This plate closes a drone's slide-in battery from below and locks the pack in the aircraft; one finger should release it. Zero is the plug's face on the centre line at the top of the rails, y rearward, pack end at y = 77.

Above, the pack's case has its rim at z = 1.2, is 27.8 wide with 1 mm walls, and narrows to 20.6 behind y = 69. It has screw bosses at x ±7.8, y 72.9, ending at the rim, and at x ±9.4, y 4.15, ending on top of a circuit board. That board's underside is at z = 12.2 and needs support. A pouch cell lies between, from y = 7.4, and nothing that moves may touch it.

Below, the rails leave a channel 14.4 wide and 12.4 deep. Across its end, at y 67.6 to 68.9, stands a wall with a notch 12.2 wide, down to z = -4.9. The pack weighs 41 g and must stay in through falls. Volume: 50,000.

A latch cut into the floor would open the pack and bend towards the cell. So the floor stays whole, 1.2 mm thick, and the latch hangs 3 mm under it. The floor also ends its lift, so it can't be bent too far.

Both are one ABS moulding; a slide from the rear forms the gap. Two keels carry the tongue's root and guide it into the notch. The tongue is 11 mm wide and about 1.6 thick. Its barb reaches 1.1 mm behind the wall, with 0.3 mm of play. Bent 1.1 mm over about 15 mm, its 1.8 mm root strains by 1.5 x 1.8 x 1.1 / 15² = 1.3%, which ABS stands. Releasing it takes about 6 N at the ribbed pad, and a hook at the end lets the same finger pull.

At the front two tubes rise to z = 12.2. They support the board, sink the screw heads and keep the cell from sliding forward. Ribs along both sides locate the case.

CAD program (CadQuery, mm):

```python
"""Battery floor. The brief's zero lies at y = -9.5, z = 22.55 here."""

import math
import cadquery as cq

REAR_Z = 11.5
WALL = 1.3
RIB = 1.0
DRAFT = 0.6
CLEAR_D = 1.9
HEAD_BORE = 3.6
CUP_D = 5.9
TAIL = [(19.4, 34, 60), (17.4, 53, 30), (15.2, 61, 10), (12, 67.5, 4)]
KEEL_END = 59.8  # the aircraft's own keel, closed by the notched wall, stops short of its tail, which leaves a finger room under the latch
KEEL_WALL = 1.4
REVEAL = 0.3
ARM_H, HINGE_GAP = 10.8, 0.15
REAR_SEAM = REAR_Z + ARM_H + HINGE_GAP
CELL, CELL_Y, SWELL = (25, 60, 9), 27.9, 1.2  # SWELL: free room over the pouch
PAD = (18, 50, 0.8)
PACK_W, PACK_FRONT, PACK_Z, PACK_WALL, PACK_FLOOR_T = 27.8, -9.5, REAR_SEAM + 0.1, 1, 1.2
PACK_NOSE, PACK_SHOULDER = (1.5, 3), 59.5  # lead-in at its front corners; where it narrows to the grip
GRIP_W = 20.6
PACK_SCREWS = [(9.4, -5.35), (7.8, 63.4)]
PACK_RIM = PACK_Z + PACK_FLOOR_T
CELL_Z = PACK_RIM + PAD[2]
CHARGER_Z = CELL_Z + CELL[2] + SWELL
TONGUE_W, TONGUE_T, TONGUE_ROOT, TONGUE_LIFT = 11, 1.6, 42, 3  # the latch hangs under the floor, which ends its lift
TONGUE_TAPER = 0.2  # thicker at the root and thinner at the tip by this
TONGUE_Z = PACK_Z - TONGUE_LIFT - TONGUE_T
BARB, BARB_PLAY, FINGER_RIBS_Y, FINGER_HOOK = 1.4, 0.3, (61.5, 64), 2.5


def tan(degrees):
    return math.tan(math.radians(degrees))


def both_sides(half):
    return [*half, *[(-c[0], *c[1:]) for c in half[::-1]]]


def drafted(x, y, length, width, tip, root):
    """A rib that has its outline at the height tip and widens toward root."""
    growth = 2 * abs(root - tip) * tan(DRAFT)
    return (
        cq.Workplane(origin=(x, y, tip))
        .rect(length, width)
        .workplane(offset=root - tip)
        .rect(length + growth, width + growth)
        .loft(ruled=True)
    )


def boss(spots, tip, root, d):
    """Round bosses or bores that are d across at the height tip and widen toward root."""
    return (
        cq.Workplane(origin=(0, 0, root))
        .pushPoints(spots)
        .circle(d / 2 + abs(root - tip) * tan(DRAFT))
        .extrude(tip - root, taper=DRAFT)
    )


def straight(spots, z0, z1, d):
    """Pin holes and seats, which have no draft."""
    return cq.Workplane(origin=(0, 0, z0)).pushPoints(spots).circle(d / 2).extrude(z1 - z0)


def pack_plan():
    """A lead-in at the front, and at the rear a grip with parallel sides."""
    half, grip = PACK_W / 2, GRIP_W / 2
    return both_sides([
        (half - PACK_NOSE[0], PACK_FRONT, 1.8),
        (half, PACK_FRONT + PACK_NOSE[1], 3),
        (half, PACK_SHOULDER, 1.6),
        (grip, PACK_SHOULDER, 0.5),
        (grip, TAIL[-1][1], 1.8),
    ])


def outline(corners, z, inset=0.0):
    """A level wire round corners (x, y, radius), drawn in all round by inset."""
    points = [cq.Vector(x, y, 0) for x, y, _ in corners]
    path = cq.Workplane(origin=(0, 0, z))
    for k, corner in enumerate(corners):
        a = (points[k] - points[k - 1]).normalized()
        b = (points[(k + 1) % len(points)] - points[k]).normalized()
        half = math.atan2(a.cross(b).z, a.dot(b)) / 2
        inward, sign = cq.Vector(0, 0, 1).cross(a + b).normalized(), math.copysign(1, half)
        point = points[k] + inward * (inset / math.cos(half))
        radius = corner[2] - inset * sign
        reach = radius * math.tan(abs(half))
        start, end = point - a * reach, point + b * reach
        middle = point + inward * (sign * radius * (1 / math.cos(half) - 1))
        path = path.lineTo(start.x, start.y) if k else path.moveTo(start.x, start.y)
        path = path.threePointArc((middle.x, middle.y), (end.x, end.y))
    return path.close().val()


BARB_Y = KEEL_END - REVEAL - KEEL_WALL - BARB_PLAY - 0.05


def make_battery_floor():
    plan, end, half = pack_plan(), TAIL[-1][1], TONGUE_W / 2
    cups, tongue_top = both_sides(PACK_SCREWS[:1]), TONGUE_Z + TONGUE_T

    sections = [outline(plan, PACK_Z, 0.4), outline(plan, PACK_Z + 0.5), outline(plan, PACK_RIM)]
    floor = cq.Workplane(obj=cq.Solid.makeLoft(sections, True))

    # they clamp the charging board, and keep the cell from sliding forward
    seat = CHARGER_Z - PACK_WALL
    floor = (
        floor.union(boss(cups, CHARGER_Z, PACK_RIM - 0.5, CUP_D - 0.2))
        .cut(boss(cups, seat, PACK_Z - 0.5, HEAD_BORE))
        .cut(straight(cups, seat, seat + WALL + 0.1, CLEAR_D))
        .cut(straight(both_sides(PACK_SCREWS[1:]), PACK_Z, PACK_RIM, CLEAR_D))
    )
    for side in (1, -1):
        x = side * (PACK_W / 2 - PACK_WALL - 0.65)
        floor = floor.union(drafted(x, CELL_Y, RIB, CELL[1] - 4, CELL_Z, PACK_RIM - 0.5))  # locates the case

    # two keels carry the latch's root, and lead it into the shell's notch
    keel_x = half - RIB / 2
    keels = (
        drafted(keel_x, TONGUE_ROOT / 2, RIB, TONGUE_ROOT, TONGUE_Z, PACK_Z + 0.2)
        .union(drafted(-keel_x, TONGUE_ROOT / 2, RIB, TONGUE_ROOT, TONGUE_Z, PACK_Z + 0.2))
        .union(drafted(0, TONGUE_ROOT - TONGUE_T / 2, TONGUE_W, TONGUE_T, TONGUE_Z, PACK_Z + 0.2))
    )
    slope = (
        cq.Workplane("YZ")
        .polyline([(-1, PACK_Z), (-1, TONGUE_Z - 1), (TONGUE_ROOT - 6, TONGUE_Z - 1)])
        .close()
        .extrude(TONGUE_W, both=True)
    )
    floor = floor.union(keels.cut(slope))

    barb = [(BARB_Y - 3.4, TONGUE_Z), (BARB_Y - 0.5, TONGUE_Z - BARB), (BARB_Y, TONGUE_Z - BARB), (BARB_Y, TONGUE_Z)]
    ribs = [(y + dy, TONGUE_Z - dz) for y in FINGER_RIBS_Y for dy, dz in ((-0.5, 0), (-0.3, 0.6), (0.3, 0.6), (0.5, 0))]
    hook = [(end - 1.5, TONGUE_Z), (end - 1.3, TONGUE_Z - FINGER_HOOK), (end - 0.05, TONGUE_Z - FINGER_HOOK), (end, tongue_top - TONGUE_TAPER)]
    root = [(TONGUE_ROOT + 0.6, tongue_top + TONGUE_TAPER), (TONGUE_ROOT - 0.5, tongue_top + 1.3), (TONGUE_ROOT - 0.5, TONGUE_Z)]
    tongue = (
        cq.Workplane("YZ")
        .polyline([*barb, *ribs, *hook, *root])
        .close()
        .extrude(half, both=True)
        .edges("|X")
        .edges("<Z")
        .fillet(0.4)
    )
    return floor.union(tongue)


result = make_battery_floor()
```
